So that a 200 g folding knife can hang from the edge of a trouser pocket, this part grips a hem about 2 mm thick against the handle. It is fixed to the flat outer face of a 4 mm steel cover by M2 screws in tapped holes at (93, 2.5) and (88, 2.5), from the knife's pivot with x to the butt and y to the back; forward of x = 77 the surface is a wooden scale that rises to 1.2 mm above the steel. A 5.3 mm cord hole at (101, −2.1) must stay free, the whole knife may be no more than 22 mm thick where 14.4 mm is taken up at the steel covers and 16.8 mm at the scales, sweat and rain reach it daily, and 30,000 a year are to be made.

Stainless 301 spring strip, 8 by 1 mm, keeps its grip in sweat without a coating, and a multi-slide pierces, blanks and bends it in one run.

A 13 mm base takes the two screws and stays 2.2 mm clear of the cord hole. The strip then rises 3.35 mm to let the hem in and falls at 3° over a 41 mm arm until it touches the wood. A 4 mm lip flared at 25° leads the cloth under. At its highest the clip stands 4.35 mm off the steel, so the knife is 20 mm thick.

The arm is formed 4° past its seat, about 2.9 mm at the tip. Over 53 mm from the nearer screw this gives 3 × 190,000 × 0.667 × 2.9 / 53³, or between 7 and 8 N on the bare scale.

Bends have 4 mm inner radii, four times the thickness, and the corners are rounded to 3 mm.

The model, in CadQuery:

```python
"""Pocket clip, drawn as it sits on the knife. Its arm is formed 4 degrees further, and so presses on the wooden scale.

The origin is the butt end of the base, at (97, 2.5) from the knife's pivot; +x runs forward, away from the butt, and +z away from the steel.
"""

import math
import cadquery as cq

BOLSTER_T, SCALE_T = 4, 5.2  # thicknesses
SCREW_CLEAR = 2.2
CLIP_T, CLIP_W, CLIP_R, CLIP_CORNER_R = 1, 8, 4, 3
CLIP_HOLES = (4, 9)
CLIP_BASE, CLIP_RISER, CLIP_LIP = 13, 3, 4  # lengths
CLIP_RISE = 35
CLIP_FALL = 3
CLIP_FLARE = 25


def cos(angle):
    return math.cos(math.radians(angle))


def sin(angle):
    return math.sin(math.radians(angle))


CLIP_MID_R = CLIP_R + CLIP_T / 2
CLIP_LIFT = 2 * CLIP_MID_R * (1 - cos(CLIP_RISE)) + CLIP_RISER * sin(CLIP_RISE)
CLIP_ARM = (CLIP_LIFT - 2 * CLIP_MID_R * (1 - cos(CLIP_FALL)) - (SCALE_T - BOLSTER_T)) / sin(CLIP_FALL)  # it ends on the scale
CLIP_RUNS = [(CLIP_BASE, CLIP_RISE), (CLIP_RISER, -CLIP_RISE - CLIP_FALL), (CLIP_ARM, CLIP_FALL + CLIP_FLARE)]  # straight, then bend

side, heading = cq.Workplane("XZ").moveTo(0, CLIP_T / 2), 0
for length, angle in CLIP_RUNS:
    chord, chord_heading = 2 * CLIP_MID_R * sin(abs(angle) / 2), heading + angle / 2
    side = side.polarLine(length, heading).tangentArcPoint(
        (chord * cos(chord_heading), chord * sin(chord_heading)), relative=True
    )
    heading += angle
side = side.polarLine(CLIP_LIP, heading).wire()

clip = cq.Workplane("YZ", origin=(0, 0, CLIP_T / 2)).rect(CLIP_W, CLIP_T).sweep(side)
corners = clip.edges().filter(lambda edge: abs(edge.Length() - CLIP_T) < 1e-6).sort(lambda edge: edge.Center().x).vals()
clip = clip.newObject(corners[:2] + corners[-2:]).fillet(CLIP_CORNER_R)
clip = (
    clip.copyWorkplane(cq.Workplane("XY", origin=(0, 0, CLIP_T)))
    .pushPoints([(x, 0) for x in CLIP_HOLES])
    .hole(SCREW_CLEAR)
)

result = clip
```
